This part carries a laser cutting head on the output flange of a tilting wrist axis. From that axis, the flange is 56 mm across with eight M8 threads on a 42 mm circle, while the head's flat mounting plate, on the opposite face, has M6 holes 54 mm to each side at 30 mm above and 55 mm below, and, midway between them in height, a 6 mm dowel hole on one side and a 6 mm dowel slot, lying crosswise, on the other; two guard sheets stand 136 mm apart, with M5 screws at 50 mm above and 30 mm below. The head loads the axis with 11 N m and the drive with up to 200 N m, everything must turn within 130 mm of the axis toward the machine above, sparks and dust are about, and 30 are needed a year.

Flange and head bolt to opposite faces on overlapping ground, so the flange's screws must disappear below the head's face. A milled plate of 6061-T6, 20 thick and anodised, has the depth for that at low weight.

A 56 recess, 2 deep, centres it on the flange. From the other side a 60 pocket leaves a 9 web for the eight M8 screws, whose 8 high heads end 1 below the face. At 200 N m each screw takes 200/(8 × 0.021) = 1.2 kN, which clamping friction holds.

The plate is 136 wide, so the guards screw flat onto its edges, into blind M5 threads. At 150 high its corners stay within about 101 of the axis.

The head's M6 threads go right through. Two 6 dowels, 108 apart, put a changed head back in the same place.

The part in CadQuery (millimetres):

```python
"""Head plate."""

import cadquery as cq

PITCH = {3: 0.5, 4: 0.7, 5: 0.8, 6: 1, 8: 1.25, 10: 1.5, 12: 1.75, 16: 2, 20: 2.5}
CLEAR = {3: 3.4, 4: 4.5, 5: 5.5, 6: 6.6, 8: 9, 10: 11, 12: 13.5, 16: 17.5, 20: 22}
LEAD_IN = 0.5

PLATE_T = 20
WAVE = dict(d=107, flange=12, body=86, length=52, spigot=67, circle=96, out=56, out_circle=42)  # size 25 strain-wave unit
RECESS = 2
HEAD_PLATE_R, HEAD_SINK, HEAD_WEB = 6, 60, 11
HEAD_PLATE = (150, 136)
HEAD_EAR_Z = [-55, 30]
HEAD_DOWELS = [(y, sum(HEAD_EAR_Z) / 2) for y in (-54, 54)]
HEAD_SCREWS = [(y, z) for y in (-54, 54) for z in HEAD_EAR_Z]
GUARD_SCREW_Z = [-30, 50]


def blind_tap(origin, d, depth):
    """Thread to depth along -y; the core drill goes three pitches further and ends in its point."""
    core, drilled = (d - PITCH[d]) / 2, depth + 3 * PITCH[d]
    return (
        cq.Workplane("XY", origin=origin)
        .polyline([(0, 0), (d / 2, 0), (d / 2, -depth), (core, -depth), (core, -drilled), (0, -drilled - 0.6 * core)])
        .close()
        .revolve(360, (0, 0, 0), (0, 1, 0))
    )


def seat_bore(d, depth):
    """A locating bore along x from its mouth at x = 0, with a lead-in."""
    return (
        cq.Workplane("XY")
        .polyline([(0, 0), (0, d / 2 + LEAD_IN), (LEAD_IN, d / 2), (depth, d / 2), (depth, 0)])
        .close()
        .revolve(360, (0, 0, 0), (1, 0, 0))
    )


front = cq.Workplane("YZ", origin=(PLATE_T, 0, 0))
plate = (
    cq.Workplane("YZ")
    .rect(HEAD_PLATE[1], HEAD_PLATE[0])
    .extrude(PLATE_T)
    .edges("|X")
    .fillet(HEAD_PLATE_R)
    .cut(seat_bore(WAVE["out"], RECESS))
    .copyWorkplane(front)
    .circle(HEAD_SINK / 2)
    .cutBlind(HEAD_WEB - PLATE_T)
    .copyWorkplane(front)
    .polarArray(WAVE["out_circle"] / 2, 360 / 16, 360, 8)
    .circle(CLEAR[8] / 2)
    .cutBlind(-PLATE_T)
    .copyWorkplane(front)
    .pushPoints(HEAD_SCREWS + HEAD_DOWELS)
    .circle(6 / 2)
    .cutBlind(-PLATE_T)
)

for z in GUARD_SCREW_Z:
    tap = blind_tap((PLATE_T / 2, HEAD_PLATE[1] / 2, z), 5, 11)
    plate = plate.cut(tap).cut(tap.mirror("XZ"))

result = plate
```
